A robot's laser scanner looks out through a slot in the shell. This part closes the slot above and behind, so that the electronics are neither seen nor touched, and carries some of them. Datum: robot axis on the deck's top, y forward.
- Slot's upper edge: 34 mm up; shell inside radius just above it 248. Lower edge: 5 up, inside radius 265. The slot runs round the front to y = 44 on both sides.
- Deck nuts M4 at x = 0 and ±190, y = 30.
- Scanner head, diameter 44, at (0, 205), reaches 42 up.
- A 42 mm motor at (0, 140) hangs down to 22.
- Pillars, 20 across, at (±140, 152).
- Three ballasts of 0.22 kg on top: M4 at x = 0 and ±135, each ±60, y = 75.
- Two floor sensors, 20 x 32 mm, screws 16 apart, at (±190, 125), look 22° down.
- A dust sensor on top breathes at (68, 166).
- The scanner's cable leaves backward at x = 45, 18 up.
- Room air, with hydrogen peroxide mist while the robot disinfects; 400 a year.

One sheet can be foot, back wall and roof, so I cut it from 2 mm steel and bend it to a Z. The wall stands at y = 44, just behind the ballasts. Their 6.5 N acts only 31 mm in front of it, and the roof's own 10 N acts 81 mm in front. Together that is 1.0 N m, or 3 N/mm2 in a wall 482 mm wide, so the roof needs no support at its free edge.

Cut off square at the roof's width, x = ±241, the wall would leave up to 20 mm to the shell at each side, where a finger gets past it to the electronics. So its ends follow the shell 3 to 5 mm inside it, from x = ±258 at 5 mm up to ±243 at 31 mm. That keeps them clear of both bends.

The roof's underside lies at 34 mm, level with the slot's edge, and ends at radius 245, 3 mm inside the shell. Holes of 50 mm clear the scanner and the motor, and holes of 24 mm the pillars.

For the floor sensors I cut the roof away beside two tongues, 20 mm wide, and bend them down 22°. No extra brackets are needed. The cuts, 26 mm wide, would leave room for a finger ahead of each sensor if they ran on to the roof's edge. So they end at y = 147, which leaves a gap of 3 mm there. Their outer corners still meet the round edge, but the sensor fills these to within 6 mm. Ballast holes take clinch nuts, because nobody can hold a nut under the roof once it is fitted. Black paint keeps the slot dark and the peroxide mist off the steel, so it goes on after cutting and bending.

CAD program (CadQuery, mm):

```python
"""Scanner hood. Roof and back wall of the scanner's slot; the ballasts stand on it. Two tongues carry the floor sensors, in the pillars' shadow."""

import math
import cadquery as cq

SLOT_HIGH = 287
CHASSIS_Z = 100
CHASSIS_T = 5
PILLAR_X = 140
PILLAR_Y = 152
PILLAR_L = 145
SHEET = 2  # the hood's thickness
TONGUE_X, TONGUE_Y, TONGUE_W, TONGUE_L, TONGUE_DIP = 190, 105, 20, 38, 22  # the floor sensors see 700 ahead of the castors; a stop from 1.2 m/s takes 600
TONGUE_CUT = 147  # the cuts beside the tongues end here, so that no finger passes ahead of the sensors
GROMMET_HOLE = 14
DECK_T = 3
SCANNER_Y = 205
SCANNER_W = 50
HOOD_Y, HOOD_R, HOOD_HALF, HOOD_FOOT, HOOD_SCREW_X, HOOD_WAY = 44, 245, 242, 22, 190, (45, 18)
HOOD_ENDS = ((258, 5), (243, 31))  # x and z of the back wall's ends, which follow the shell between the two bends
BALLAST_Y, BALLAST_PITCH, BALLAST_HOLES = 75, 135, 120
SCREW_Y = 140
EYE_SIZE = (20, 32, 12)
EYE_HOLES = 16
DUST_AT = (68, 178)
DUST_MOUTH = 12
DUST_MOUTH_D = 14
CHASSIS_TOP = CHASSIS_Z + CHASSIS_T
DECK_Z = CHASSIS_TOP + PILLAR_L
DECK_TOP = DECK_Z + DECK_T
CLEAR = {3: 3.4, 4: 4.5, 5: 5.5, 6: 6.6, 8: 9}  # ISO 273, medium
PILOT = {2.9: 2.3, 3.5: 2.8}  # for tapping screws
CLINCH = {3: (4.2, 6.3, 1.5), 4: (5.4, 7.9, 2), 5: (6.4, 8.7, 2)}  # hole, body and height of self-clinching nuts


def sin(angle):
    return math.sin(math.radians(angle))


def cos(angle):
    return math.cos(math.radians(angle))


def pair(x, y):
    return [(x, y), (-x, y)]


def strip(points, thickness, width):
    """Bent sheet that lies left of these points (y, z), bent at a radius of one thickness."""
    path = [cq.Vector(*point) for point in points]
    normals = [cq.Vector(a.y - b.y, b.x - a.x).normalized() for a, b in zip(path, path[1:])]
    near, far, bends = [], [], []
    for k, point in enumerate(path):
        n, m = normals[max(k - 1, 0)], normals[min(k, len(normals) - 1)]
        other, turn = point + (n + m) * (thickness / (1 + n.dot(m))), n.cross(m).z
        near.append((point.x, point.y))
        far.append((other.x, other.y))
        if abs(turn) > 1e-6:
            radii = (2 * thickness, thickness) if turn > 0 else (thickness, 2 * thickness)
            bends += [(near[-1], radii[0]), (far[-1], radii[1])]
    sheet = cq.Workplane("YZ", origin=(-width / 2, 0, 0)).polyline(near + far[::-1]).close().extrude(width)
    for (y, z), radius in bends:
        sheet = sheet.edges("|X").edges(cq.selectors.NearestToPointSelector((0, y, z))).fillet(radius)
    return sheet


HOOD_BOLTS = [(x, HOOD_Y - HOOD_FOOT + 8) for x in (-HOOD_SCREW_X, 0, HOOD_SCREW_X)]
BALLASTS = [(k * BALLAST_PITCH, BALLAST_Y) for k in (1, 0, -1)]
BALLAST_BOLTS = [(x + dx, y) for x, y in BALLASTS for dx, _ in pair(BALLAST_HOLES / 2, 0)]
EYE_BOLTS = [(0, TONGUE_L - 1 - EYE_SIZE[1] / 2 + dy) for dy in (EYE_HOLES / 2, -EYE_HOLES / 2)]

roof = SLOT_HIGH - DECK_TOP
tongue = strip([(TONGUE_Y - 10, roof), (TONGUE_Y, roof), (TONGUE_Y + TONGUE_L * cos(TONGUE_DIP), roof - TONGUE_L * sin(TONGUE_DIP))], SHEET, TONGUE_W)

hood = strip([(HOOD_Y - HOOD_FOOT, 0), (HOOD_Y, 0), (HOOD_Y, roof), (HOOD_R + 1, roof)], SHEET, 2 * HOOD_HALF)
hood = hood.intersect(cq.Workplane("XY").cylinder(4 * roof, HOOD_R))
back = (
    cq.Workplane("XZ", origin=(0, HOOD_Y, 0))
    .polyline([*HOOD_ENDS, *[(-x, z) for x, z in HOOD_ENDS[::-1]]])
    .close()
    .extrude(SHEET)
)
hood = hood.union(back)

for x, y in pair(TONGUE_X, (TONGUE_Y - 2 * SHEET + TONGUE_CUT) / 2):
    gap = cq.Workplane("XY", origin=(x, y, roof)).box(
        TONGUE_W + 3 * SHEET, 2 * (TONGUE_CUT - y), SHEET, centered=(True, True, False)
    )
    hood = hood.cut(gap).union(tongue.translate((x, 0, 0)))

for x, y in pair(TONGUE_X, TONGUE_Y):
    dipped = cq.Plane(origin=(x, y, roof), xDir=(1, 0, 0), normal=(0, sin(TONGUE_DIP), cos(TONGUE_DIP)))
    hood = (
        hood.copyWorkplane(cq.Workplane(dipped).workplane(offset=SHEET))
        .pushPoints(EYE_BOLTS)
        .hole(PILOT[2.9], 2 * SHEET)
    )

hood = (
    hood.copyWorkplane(cq.Workplane("XY", origin=(0, 0, roof + SHEET)))
    .pushPoints([(0, SCANNER_Y), (0, SCREW_Y)])
    .hole(SCANNER_W)
    .pushPoints(pair(PILLAR_X, PILLAR_Y))
    .hole(24)
    .pushPoints(HOOD_BOLTS)
    .hole(CLEAR[4])
    .pushPoints(BALLAST_BOLTS)
    .hole(CLINCH[4][0])
    .pushPoints([(DUST_AT[0], DUST_AT[1] - DUST_MOUTH)])
    .hole(DUST_MOUTH_D)
)
hood = (
    hood.copyWorkplane(cq.Workplane("XZ", origin=(0, HOOD_Y - SHEET, 0)))
    .pushPoints([HOOD_WAY])
    .hole(GROMMET_HOLE, 2 * SHEET)
)

result = hood
```
